Needed: 480 supports a year for the sideways thrusters of an underwater vehicle, two in each. One stands on a plastic floor and one on an aluminium bar, both 20 mm thick and reached from below.

The thruster is a horizontal tube, 64 mm across, with its axis 75 mm above the mounting face. Along the tube, from its propeller end:

- 0 to 88 mm is plain, apart from a groove 6.4 wide and 1.5 deep, centred at 48;
- from 88 mm it widens to a collar 68 across.

The propeller pushes 100 N along the tube in either direction. The bar is 20 mm wide, and the support may not overhang it. The user must be able to lift the thruster off with a screwdriver, and everything stays in sea water.

The bar sets the thickness: 20 mm HDPE sheet on edge, milled to outline and then given its round seat. The support is 76 mm long and centred on the groove, so it runs from 10 to 86 mm and stops 2 mm short of the collar. The top corner on that side is cut off at 7 × 7 mm to keep clear of it.

Two bands, 50 mm apart, pass through slots under a 12 mm bar and hold the tube down. The thrust goes through a 6 mm pin, whose hole is in the middle of the seat, into the tube's groove.

Two M5 threads 22 mm apart are cut from below, between the slots. The thrust tips the support with 100 N × 75 mm = 7.5 N m. Turning about the far end, 38 mm from the middle, that pulls about 120 N on the more loaded screw, which is little for 20 mm of thread in HDPE.

The part in FreeCAD (millimetres):

```python
"""Side saddle. Its origin is on the tube's axis at the middle of the groove, 48 from the propeller end; x points down to the mounting face at 75, and z toward the propeller."""

import FreeCAD as App
import Part
from FreeCAD import Vector

X, Y, Z = Vector(1, 0, 0), Vector(0, 1, 0), Vector(0, 0, 1)
PITCH = {3: 0.5, 4: 0.7, 5: 0.8, 6: 1, 8: 1.25, 10: 1.5, 12: 1.5, 14: 2, 16: 1.5}  # coarse threads, but M12 and M16 are fine

SHEET = 20
WINDOW_R = 3.2
TUBE_D = 64
LATERAL_HIGH = 75
BAND_PITCH = 50
BAND_WIDE = 12
SADDLE_BAR = 12
SADDLE_PIN, PIN_GROOVE = (6, 10), (6.4, 1.5)  # a pin in each saddle takes the thrust in a groove of the tube
SADDLE_PIN_AT = Vector(TUBE_D / 2 - PIN_GROOVE[1] + 0.2, 0, 0)
SIDE_SADDLE_SCREWS = [Vector(LATERAL_HIGH, 0, k * 11) for k in (-1, 1)]


def drill(shape, places, way, d, depth):
    return shape.cut([Part.makeCylinder(d / 2, depth, p, way) for p in places])


def tap(shape, places, way, d, depth):
    """A blind thread, with the core hole that the tap needs under it."""
    shape = drill(shape, places, way, d, depth)
    return drill(shape, places, way, d - PITCH[d], depth + 2 * PITCH[d])


def saddle(corners, windows, radius, thick):
    """A plate that stands on a tube along z: its corners have x from the tube's axis and z along it."""
    points = [Vector(x, -thick / 2, z) for x, z in corners]
    plate = Part.Face(Part.makePolygon(points + points[:1])).extrude(Y * thick)
    tube = Part.makeCylinder(radius, 400, Vector(0, 0, -200), Z)
    tube.rotate(Vector(0, 0, 0), Z, 180)  # keeps the seam away from the plate
    return plate.cut(windows).cut(tube)


def band_slots(bar_end, wide, zs):
    slots = []
    for z in zs:
        slot = Part.makeBox(7, SHEET, wide + 7, Vector(bar_end, -SHEET / 2, z - wide / 2 - 3.5))
        corners = [e for e in slot.Edges if abs(e.CenterOfMass.y) < 0.001 and abs(e.Length - SHEET) < 0.001]
        slots.append(slot.makeFillet(WINDOW_R, corners))
    return slots


SEAT_EDGE, BAR_END, BAND_ZS = TUBE_D / 2 - 2, TUBE_D / 2 + SADDLE_BAR, (-BAND_PITCH / 2, BAND_PITCH / 2)

root, half = LATERAL_HIGH, 38
p = saddle([(SEAT_EDGE, 7 - half), (SEAT_EDGE + 7, -half), (root, -half), (root, half), (SEAT_EDGE, half)],
           band_slots(BAR_END, BAND_WIDE, BAND_ZS), TUBE_D / 2, SHEET)
p = tap(p, SIDE_SADDLE_SCREWS, -X, 5, 22)
p = drill(p, [SADDLE_PIN_AT], X, SADDLE_PIN[0] - 0.1, SADDLE_PIN[1])

result = p
Part.show(result)
```
